Eight pivots in a fused switch each join a 3 mm steel arm or ear, with an 8.3 mm hole, so that it turns freely against a 4 mm steel plate with a 6.2 mm hole. One pivot design has to serve them all, which makes 12,000 a year. The hardest-worked one takes an estimated 3.6 kN across its axis when the switch's blades are stopped. Behind one of the plates another part passes at 2.5 mm, and on the arm's side one pivot's end lies in a window 15 mm wide; the switch stands indoors in dry air.

At 12,000 a year a headed rivet is the cheap pivot, and it needs no clip or nut. I cold-head it from C10C, which is soft enough to be peened over in place, and zinc-plate it first.

The arm turns on an 8 mm shoulder, 3.3 mm long, so it keeps 0.3 mm of play both across and along the pivot after setting. The 14 mm head overlaps the arm's hole by almost 3 mm all round and still fits the 15 mm window.

A 6 mm tenon goes through the plate. In shear it sees 3,600 / 28.3 = 127 MPa. The shoulder's step seats on the plate, and the set head clamps it from behind. Before setting, the tenon stands out 4.5 mm, which is the metal for a set head 9 mm across and 2 mm high. That leaves 0.5 mm to the part passing behind.

The part in FreeCAD (millimetres):

```python
"""Link rivet."""

import FreeCAD as App
import Part
from FreeCAD import Vector

STRIP = 3
PLATE = 4
PLAY = 0.3
SHOULDER = 8
TENON = 6
DOWN = Vector(0, 0, -1)
staked = True
shoulder = STRIP + PLAY
grip = PLATE

rivet = Part.makeCylinder(SHOULDER / 2, shoulder)
head = Part.makeCylinder(7, 2, Vector(0, 0, shoulder))
tenon = Part.makeCylinder(TENON / 2, grip if staked else grip + 4.5, Vector(0, 0, 0), DOWN)
parts = [head, tenon]
if staked:
    parts.append(Part.makeCylinder(4.5, 2, Vector(0, 0, -grip), DOWN))

result = rivet.multiFuse(parts).removeSplitter()
Part.show(result)
```
